Needed: a retainer for the idler wheel of a small tracked robot, one on each end of the axle, 6,000 a year. Distances run outward from the robot's middle plane.

- The axle is plain steel, 3 mm in diameter, with a 0.3 mm chamfer. It ends at 50 mm.
- The idler turns on it. Its outer end is a cup: floor at 46.4 mm, bore 6.2 mm at the mouth and 6.1 at the floor, rim about 8.5 mm across, ending at 49 mm. Round the cup stands the wheel's outer rim, about 16 mm across inside, which ends at 51 mm. The track on it reaches 53 mm and comes off by hand.
- The idler must turn freely but not slide outward. When the robot skids sideways it pushes with up to 2.5 N.
- Pupils fit and remove the retainer by hand, many times.
- Nothing may stand out further than 55 mm.

A plain axle gives nothing to hook on, so the cap has to hold by squeeze alone and survive being pulled off again. I mould it in LDPE with a 2.9 mm bore. The axle stretches it by 0.1 mm, or 3.4%, which this soft plastic takes. The bore is held to ±0.035 mm, so some squeeze always remains. I expect about 30 N to push it on or off, well above the 2.5 N from the wheel; this has to be tested.

The sleeve is 5.4 mm in diameter and goes into the idler's cup with about 0.35 mm all round. Its end stands 0.2 mm from the cup's floor and stops the wheel there.

An 8.7 mm flange, 1.4 mm thick, covers the cup's rim with a gap of 0.4 mm. Fingers can't grip it, as it lies inside the wheel's outer rim with only about 3.7 mm free all round. To remove the cap, pupils take off the track and pull the wheel outward: the cup's floor pushes on the sleeve's end and takes the cap along. The bore is blind and ends on the axle's tip, which sets the depth. A small nose closes the end at 52 mm. A dimple in it keeps the floor at 1.2 mm, close to the sleeve's wall.

CAD program (FreeCAD, mm):

```python
"""Axle cap."""

import math
import FreeCAD as App
import Part
from FreeCAD import Vector

DRAFT = 0.6
LEAD_IN = 0.3
CAP_Y, CAP_SLEEVE_D, CAP_FLANGE_Y, CAP_D, CAP_NOSE_Y, CAP_NOSE_D, CAP_END_Y, CAP_BORE, CAP_DIMPLE_D = 46.6, 5.4, 49.4, 8.7, 50.8, 5, 52, 2.9, 2.8
AXLE_L = 100  # its plain ends lie in the soft caps, which go on and off with about 30 N


def lean(height, draft=DRAFT):
    """What the draft adds over that height."""
    return abs(height) * math.tan(math.radians(draft))


def outline(*corners):
    points = [Vector(x, 0, z) for x, z in corners]
    return Part.Face(Part.makePolygon(points + points[:1]))


r, sleeve, nose, dimple = CAP_BORE / 2, CAP_SLEEVE_D / 2, CAP_NOSE_D / 2, CAP_DIMPLE_D / 2
cap = outline((0, AXLE_L / 2), (r, AXLE_L / 2), (r, CAP_Y + LEAD_IN), (r + LEAD_IN, CAP_Y), (sleeve, CAP_Y), (sleeve + lean(CAP_FLANGE_Y - CAP_Y), CAP_FLANGE_Y),
              (CAP_D / 2, CAP_FLANGE_Y), (CAP_D / 2, CAP_NOSE_Y - LEAD_IN), (CAP_D / 2 - LEAD_IN, CAP_NOSE_Y), (nose, CAP_NOSE_Y), (nose, CAP_END_Y - LEAD_IN), (nose - LEAD_IN, CAP_END_Y),
              (dimple, CAP_END_Y), (dimple - LEAD_IN, CAP_END_Y - 0.8), (0, CAP_END_Y - 0.8)).revolve(Vector(0, 0, 0), Vector(0, 0, 1), 360)

result = cap
Part.show(result)
```
